Beyond its elbow joint, a robot arm turns a right angle into the forearm. The datum is the centre of the elbow's output face, z away from the joint and x along the forearm.

- Elbow output: a spigot 101.94 mm across and 11 mm long enters at z = 0, with eighteen radial M4 threads 5.6 mm in, in two rows of nine, 18° apart, centred on ±y.
- Forearm: the same spigot enters a face at x = 70 mm, on an axis at z = 64.5 mm.
- Each spigot has a 3 mm clocking pin, 4 mm in and 2 mm proud: toward −x on the elbow's, toward +z on the forearm's.
- A plastic cap for a 116 mm barrel closes the far end. Its plane crosses the axis at z = 105.5 mm and rises 19° toward the forearm. Four M3 screws stand 52 mm from the axis, at 45° to x.
- Wires pass inside; keep out splashes. The cap has a sponge gasket. A split plastic band under a rubber ring covers each socket's screws; it needs a neck 113 mm across and 11.6 mm long.
- Torque 290 N m in the hardest stop. Screws are driven straight from outside. 1,500 a year.

Two round sockets at a right angle with a common hollow make a shape that wastes most of a billet. I cast it in A356 in a metal die, with a sand core for the joined rooms, and have it heat treated before machining.

The barrel is 116 mm across with 4 mm walls. There 290 N m of twist gives only about 4 MPa, so the wall isn't set by strength. The junction with the port carries more and has a 6 mm blend; it is the place to test. Under the port the groove of the elbow's neck cuts the blend away and leaves only 1.9 mm of wall below the forearm's bore, so the test must cover that spot too. The groove also cuts the forearm's neck there to 8.5 mm long, short of the 11.6 mm that the band needs, so a bead of silicone must seal the band's edge at that spot.

Each socket is bored to 102 mm and 12 mm deep, in a neck 113 mm across, with countersunk screw holes and a slot for the pin. The port's underside comes down to z = 8 mm, level with the lower screws' heads, so their rows leave 36° free there for the driver's sake. Four ribs inside the barrel carry the cap's M3 threads without thickening the whole wall.

The model, in CadQuery:

```python
"""Elbow corner."""

import math
import cadquery as cq

UPPER_OFFSET, FORE_OFFSET = 176, 48.2  # of the tubes from the base axis
PITCH = {2.5: 0.45, 3: 0.5, 4: 0.7, 5: 0.8, 6: 1, 8: 1.25, 12: 1.75, 20: 1.5}
CLEAR = {2.5: 2.9, 3: 3.4, 4: 4.5, 5: 5.5, 6: 6.6, 8: 9, 12: 13}
SUNK_HEAD, HEAD_SINK = 2.24, 0.2  # ISO 10642: head in diameters; how far it lies under a neck
DRILL_POINT = 140
EDGE = 0.5  # lead-in chamfers
NECK_STEP = 1.5
NECK_CUT = 5
CLOCK_SLOT = 3.1
CLOCK_DEPTH = 6
WALL = 4
RIM_SLANT = 19
CAP_THREAD = 7.5

d, port_z, port_x, rim, blend, neck = 116, 63.3, 70, 41, 6, 11.6
cap_screw, cap_screws, cap_screw_r = 3, 4, 52
socket_d, spigot = 102, 11
radial_z, radials, radial_pitch, radial = 5.6, 18, 18, 4
r = d / 2
port_r = r - 0.5
neck_r = r - NECK_STEP
socket_r = socket_d / 2
CORNER_Z = UPPER_OFFSET - FORE_OFFSET - port_z  # the corner's port above its socket


def polar(r, angle):
    return r * math.cos(math.radians(angle)), r * math.sin(math.radians(angle))


def circle_of(r, count, start=0.0):
    return [polar(r, start + 360 * k / count) for k in range(count)]


def radial_places():
    """A coupling's screws, their own z outward: two rows that leave room for the clocking pin and for the elbow corner's port."""
    row = radials // 2
    return [
        cq.Location((0, 0, 0), (0, 0, 1), middle + (k - (row - 1) / 2) * radial_pitch)
        * cq.Location((neck_r, 0, -radial_z), (0, 1, 0), 90)
        for middle in (90, 270)
        for k in range(row)
    ]


def turned(points):
    """A turned outline, revolved about z."""
    return cq.Workplane("XZ").polyline(points).close().revolve(360, (0, 0, 0), (0, 1, 0)).val()


def point_of(d):
    return d / 2 / math.tan(math.radians(DRILL_POINT / 2))


def tapped_hole(m, thread, above=0):
    """A blind tapped hole that goes down from z = 0."""
    core, depth = (m - PITCH[m]) / 2, thread + 2 * PITCH[m]
    return turned([(0, above), (m / 2, above), (m / 2, -thread), (core, -thread), (core, -depth), (0, -depth - point_of(2 * core))])


def radial_hole():
    """A countersunk hole that goes down from z = 0 through a socket's neck."""
    hole, sink, depth = CLEAR[radial] / 2, (SUNK_HEAD * radial + 2 * HEAD_SINK) / 2, neck_r - socket_r + 1
    return turned([(0, HEAD_SINK), (sink + HEAD_SINK, HEAD_SINK), (hole, hole - sink), (hole, -depth), (0, -depth)])


def rim_height(x):
    return x * math.tan(math.radians(RIM_SLANT))


def tee_body():
    """Barrel and side port with their blend, longer than the finished corner at all three ends."""
    barrel = cq.Workplane(cq.Plane(origin=(0, 0, -15), xDir=(-1, 0, 0), normal=(0, 0, 1))).cylinder(
        CORNER_Z + r + 45, r, centered=(True, True, False)
    )
    port = cq.Workplane(cq.Plane(origin=(0, 0, CORNER_Z), xDir=(0, 0, -1), normal=(1, 0, 0))).cylinder(
        port_x + 15, port_r, centered=(True, True, False)
    )
    return barrel.union(port).edges("%BSPLINE").fillet(blend)


def cap_room():
    """The room under the cap, with a rib for each cap screw."""
    boss = cap_screw + 0.8
    height = CORNER_Z + r + 25
    floor = cq.Workplane("XY", origin=(0, 0, spigot + 5))
    ribs = (
        floor.polarArray(cap_screw_r + 5, 180 / cap_screws, 360, cap_screws)
        .slot2D(10 + 2 * boss, 2 * boss)
        .extrude(height)
    )
    return floor.circle(r - WALL).extrude(height).cut(ribs)


def corner_room():
    barrel = cq.Workplane("XY", origin=(0, 0, -25)).circle(socket_r - 1.5).extrude(45)
    port = cq.Workplane("YZ", origin=(0.45 * r, 0, CORNER_Z)).circle(socket_r - 1.5).extrude(port_x)
    return barrel.union(cap_room()).union(port)


def cut_socket(body, socket):
    """The bore, the neck and the holes of a socket whose face lies at the z = 0 of its place."""
    depth = spigot + 1
    bore = turned([(0, 1), (socket_r + EDGE + 1, 1), (socket_r, -EDGE), (socket_r, -depth), (0, -depth)])
    ring = turned([(neck_r, -neck), (neck_r + NECK_CUT, -neck), (neck_r + NECK_CUT, 1), (neck_r, 1)])
    hole = radial_hole()
    holes = (
        cq.Workplane("XY")
        .pushPoints([socket * place for place in radial_places()])
        .eachpoint(lambda place: hole.moved(place))
    )
    slot = (
        cq.Workplane("XY")
        .box(neck_r - socket_r + 2, CLOCK_SLOT, CLOCK_DEPTH, centered=(True, True, False))
        .translate((-(neck_r + socket_r) / 2, 0, -CLOCK_DEPTH))
        .val()
    )
    return body.cut(bore.moved(socket)).cut(ring.moved(socket)).cut(holes).cut(slot.moved(socket))


def make_elbow_corner():
    rim_z = CORNER_Z + rim
    envelope = (
        cq.Workplane("XZ")
        .polyline([(-2 * r, 0), (port_x, 0), (port_x, rim_z + rim_height(port_x)), (-2 * r, rim_z + rim_height(-2 * r))])
        .close()
        .extrude(2 * r, both=True)
    )
    body = tee_body().intersect(envelope).cut(corner_room())

    body = cut_socket(body, cq.Location((0, 0, 0), (1, 0, 0), 180))
    body = cut_socket(body, cq.Location((port_x, 0, CORNER_Z), (0, 1, 0), 90))

    screw_hole = tapped_hole(cap_screw, CAP_THREAD, 2)
    for x, y in circle_of(cap_screw_r, cap_screws, 180 / cap_screws):
        body = body.cut(screw_hole.moved(cq.Location((x, y, rim_z + rim_height(x)))))
    return body


result = make_elbow_corner()
```
